Design the impeller for a 60 mm axial fan that pushes air through dense fins. It turns at up to 8,000 rpm, counter-clockwise seen from the inlet, on a 6 W motor, and we make 30,000 a year in V-0 plastic.

Heights count from the frame's outlet face. The motor's steel cup reaches from z = 10 to a flat top at z = 22.5, and will be bonded in. It is 28 mm in diameter at the top, where its edge is rounded to 0.8 mm, and widens evenly to 28.3 mm at the rim. Its 1 mm top has three 2.2 mm holes on an 8 mm radius. Coils and a 26 mm circuit board, down to z = 7, sit inside the cup and below it.

The frame's throat has a 28.3 mm radius at its narrowest and opens into a bell mouth above z = 18; keep a tip gap of 0.5 to 1 mm in the throat. The struts end at z = 4, and nothing may pass z = 25. The rotor is balanced to G6.3 after bonding, by adding putty, and a label then covers the hub.

Glass-filled PBT, V-0, is moulded in a plain two-part tool that shuts between the blades. That works only if no blade overlaps the next along the axis: with seven blades the pitch is 51.4°, and each sweeps 38°, or about 45° at the hub with its width.

The blades run from z = 5 to 21.8, 1 mm above the struts, with tips at 27.6 mm, which leaves 0.7 mm to the throat. They are 1.3 to 2.2 mm wide, measured square to the axis. A blade of about 0.7 g pulls with some 11 N at full speed, about 0.3 MPa over its root, plus a few MPa of bending because it leans.

The 32 mm hub fits over the cup with 0.1 mm of play for the epoxy. Three 2 mm pegs enter the cup's holes, so the drive does not depend on the glue alone. Twelve pockets, 4 mm wide and 0.6 mm deep, take balancing putty below the label's surface; they leave 0.9 mm of the 1.5 mm roof. Air delivery is still to be tested.

CAD program (CadQuery, mm):

```python
"""Impeller."""

import math
import cadquery as cq

FAN_T = 25
CUP_D = 28
GLUE_PLAY = 0.1  # the motor's cup slips into its seat and is bonded there
PEG_D, PEG_R, CUP_T = 2, 8, 1  # three pegs in the cup's holes drive the impeller
PUTTY_POCKETS, PUTTY_R, PUTTY_D, PUTTY_DEPTH = 12, 10.5, 4, 0.6  # for balancing, under the label
HUB_D, HUB_TOP, HUB_WALL, HUB_R = 32, 24, 1.5, 2
ROOF = HUB_TOP - HUB_WALL
BLADES = 7
TIP_R = 27.6
BLADE_ROWS = [(21.8, 0, 19, 1.8), (18, -11, 8, 2.2), (11.5, -27, -7, 1.9), (5, -38, -18, 1.3)]  # z, root and tip angle, width
DRAFT = 0.7


def turned(*points):
    """The body that an outline of (r, z) sweeps about z."""
    return cq.Workplane("XZ").polyline(points).close().revolve(360, (0, 0, 0), (0, 1, 0))


def slope(length, angle=DRAFT):
    return length * math.tan(math.radians(angle))


def polar(r, angle, z):
    return cq.Vector(r * math.cos(math.radians(angle)), r * math.sin(math.radians(angle)), z)


def blade_line(z, root, tip, reach=1.0):
    """Inner and outer end of a blade's middle line at one height."""
    inner = polar(HUB_D / 2 - 1, root, z)
    outer = polar(TIP_R + 1.4, tip, z)
    return inner, inner + (outer - inner) * reach


def lofted(sections):
    """The body through a list of polygons."""
    wires = [cq.Wire.makePolygon(points, close=True) for points in sections]
    return cq.Workplane(obj=cq.Solid.makeLoft(wires))


def all_around(body):
    return [body.rotate((0, 0, 0), (0, 0, 1), 360 / BLADES * k) for k in range(BLADES)]


def under_blades():
    """The room below each blade, open toward the outlet."""
    sections = []
    top, root_0, tip_0, _ = BLADE_ROWS[0]
    for z, root, tip, _ in BLADE_ROWS:
        ahead = 5.5 + (top - z) / 7  # degrees from the leading edge to the shut-off
        inner, outer = blade_line(z, root, tip, 1.6)
        inner_ahead, outer_ahead = blade_line(z, root_0 + ahead, tip_0 + ahead, 1.6)
        sections.append([inner, outer, outer_ahead, inner_ahead])
    return all_around(lofted(sections))


def cup_shape(d, rim_z, radius):
    cup = turned((0, rim_z), (d / 2 + slope(ROOF - rim_z), rim_z), (d / 2, ROOF), (0, ROOF))
    return cup.edges(">Z").fillet(radius)


top, low, hub = BLADE_ROWS[0][0], BLADE_ROWS[-1][0], HUB_D / 2

sections = []
for z, root, tip, width in BLADE_ROWS:
    inner, outer = blade_line(z, root, tip)
    half = cq.Vector(0, 0, 1).cross((outer - inner).normalized()) * (width / 2)
    sections.append([inner - half, outer - half, outer + half, inner + half])
blade = lofted(sections).intersect(cq.Workplane("XY").cylinder(2 * FAN_T, TIP_R))

impeller = (
    turned((0, low), (hub + slope(HUB_TOP - low, 1), low), (hub, HUB_TOP), (0, HUB_TOP))
    .edges(">Z")
    .fillet(HUB_R)
)

# below the blades the hub is drafted the other way
core = turned((0, low), (hub - 0.05 - slope(top - low, 1), low), (hub - 0.05, top), (0, top))
for room in under_blades():
    impeller = impeller.cut(room.cut(core))

for one_blade in all_around(blade):
    impeller = impeller.union(one_blade)

impeller = impeller.cut(cup_shape(CUP_D + GLUE_PLAY, low, 0.5))  # seat for the motor's cup, with its pegs
pegs = (
    cq.Workplane("XY", origin=(0, 0, ROOF))
    .polarArray(PEG_R, 0, 360, 3)
    .circle(PEG_D / 2)
    .extrude(-CUP_T)
)
pockets = (
    cq.Workplane("XY", origin=(0, 0, HUB_TOP))
    .polarArray(PUTTY_R, 0, 360, PUTTY_POCKETS)
    .circle(PUTTY_D / 2)
    .extrude(-PUTTY_DEPTH)
)

result = impeller.union(pegs).cut(pockets)
```
